This piece joins a track unit's side beam to the seat on which the main frame rests. At four a machine we need 800 a year.

Datum: the beam's top edge, on the joint's centreline. The beam's steel side runs 40 mm down from there, flat but for corners of 3 mm radius. On the piece's other face sits a seat, 46 mm wide, from 0 to 8 mm above datum, and a 6 mm rib that reaches 30 mm below datum. Both are welded to it. The frame's foot, 46 mm wide, rests on the seat from 8 to 21.6 mm up. During assembly the unit is lifted from below, and the piece must guide the end of the foot until a dowel enters.

It carries 1.5 kN down and 70 N m about the direction of travel. A nut turns just beyond the plane of the beam's side, so nothing may project past that plane. Outdoor use, in mud.

A flat plate does this job: one face against the beam, the other for seat and rib. I laser-cut it from 6 mm S355.

It is 52 mm wide, which leaves 3 mm beside the seat on each edge for weld. It ends 35 mm below datum, 5 mm past the rib and 5 mm short of the beam's lower edge, so both have room for a bead.

The moment becomes a couple between the seat's mid-height and the rib's foot: 70 N m / 34 mm = 2.1 kN. Acting 7 mm above the flat of the beam's side, it bends the 52 × 6 mm section to about 46 MPa.

Two round ears of 10 mm radius rise to 32 mm, about 10 mm above the foot, so they guide its end throughout the lift. A round notch of 6 mm radius parts them.

The part in OpenSCAD (millimetres):

```openscad
// Mount plate.

$fn = 96;

plate_t = 6;
foot_r = 4;
// an upright plate on the beam's inner wall carries each seat; down from the beam's top
mount_w = 52;
mount_down = 35;
// its two ears; their centres, up from the beam's top
ear_r = 10;
ear_up = 22;

// y = 0 is the beam's top. A round notch parts the two ears.
module mount_outline() {
    ear_x = mount_w / 2 - ear_r;
    difference() {
        union() {
            hull() {
                for (side = [-1, 1])
                    translate([side * (mount_w / 2 - foot_r), foot_r - mount_down])
                        circle(r = foot_r);
                translate([-mount_w / 2, foot_r - mount_down])
                    square([mount_w, mount_down + ear_up - foot_r]);
            }
            for (side = [-1, 1])
                translate([side * ear_x, ear_up])
                    circle(r = ear_r);
        }
        translate([0, ear_up])
            circle(r = ear_x - ear_r);
    }
}

linear_extrude(height = plate_t)
    mount_outline();
```
